Five arms of an expandable pastry cutter are spaced by pairs of crossed links. This is the lower link of a pair.

- Two 4 mm pins, 134 mm apart, pass through its ends; the link turns on both. As the tool opens, it swings from 5° to 64° off the arms' direction.
- Exactly midway, a rivet is fixed in it. The 3 mm tail passes through and is rolled to 5 mm beneath; the 4 mm shoulder seats on the top face.
- Each end pin leaves 3.2 mm of height for this link and an equally thick one.
- Play at the end pins must be small: at 15 mm arm spacing, an error in length grows ninefold in the spacing.
- With the arms spread to 120 mm apart, an outer wheel, 100 mm ahead of the links' crossings, may push up with 25 N while only the middle arm, two arms away, is held. This bends the links across their flat faces, and they should not stay bent.
- Fingers touch it; it is washed by hand.
- 200,000 a year.

The height at the pins sets the thickness at 1.6 mm. The link is a flat bar 10 mm wide, pierced and cropped from round-edged coil. Piercing all three holes at one station keeps the halves equal, which keeps the arms parallel.

The end holes are 4.1 mm, for 0.1 mm of play. The middle hole is only 3.1 mm, so the rivet's shoulder has a face to seat on. The arched ends reach 6 mm past the hole centres, and the long edges have a 0.3 mm radius for the fingers. Cropping leaves the ends sharp enough to cut a finger, so the links are tumbled, while still soft, until the edges and corners there are rounded to about 0.2 mm. The tumbling stones are too big to enter the holes, which largely spares the rivet's seat.

304 stainless, rolled quarter hard, yields at 515 MPa and needs no heat treatment. But at the middle hole the link would bear only 515 x 6.9 x 1.6²/6 = about 1,500 N mm. That falls short of the brief: with only the middle arm held, the outer wheel is 180 mm out from the inner crossing and 100 mm ahead of it, so 206 mm away, and two links share the moment. At 25 N each takes 25 x 206/2 = about 2,600 N mm, so a link of 304 is estimated to yield at 15 N on the outer wheel. The link is therefore of 420 stainless, pierced, cropped and tumbled soft, then hardened to 48 HRC. That yields at about 1,300 MPa, and the link then bears about 3,800 N mm, which is 37 N on the wheel. This needs a test.

The links are quenched between flat plates to keep them straight. They grow slightly in hardening, alike in both halves, and the piercing tool allows for it. 420 rusts sooner than 304, so the cutter must be dried after washing.

The upper link takes the other half of the moment, and the hole in its middle is 4.1 mm. The same steel and hardness are asked of its designer: it then bears 1,300 x 5.9 x 1.6²/6 = about 3,300 N mm, where quarter-hard 304 would bear 1,300.

The part in CadQuery (millimetres):

```python
"""Lower link, in 420 stainless: pierced, cropped and tumbled soft, then hardened to 48 HRC."""

import cadquery as cq

HOLE_D = 4.1
TAIL_HOLE_D = 3.1
END_RISE = 1.5  # arch of the cropped ends
LINK_L, LINK_W, LINK_T = 134, 10, 1.6  # length between the end holes
LINK_END, LINK_EDGE_R = 6, 0.3
CROP_EDGE_R = 0.2  # tumbled, round the cropped ends
middle_d = TAIL_HOLE_D

tip = LINK_L / 2 + LINK_END
x, y = tip - END_RISE, LINK_W / 2

bar = (
    cq.Workplane("XY")
    .moveTo(-x, -y)
    .lineTo(x, -y)
    .threePointArc((tip, 0), (x, y))
    .lineTo(-x, y)
    .threePointArc((-tip, 0), (-x, -y))
    .close()
    .pushPoints([(-LINK_L / 2, 0), (LINK_L / 2, 0)])
    .circle(HOLE_D / 2)
    .pushPoints([(0, 0)])
    .circle(middle_d / 2)
    .extrude(LINK_T)
    .edges("|X")
    .fillet(LINK_EDGE_R)
    .faces("<X or >X")
    .edges()
    .fillet(CROP_EDGE_R)
)

result = bar
```
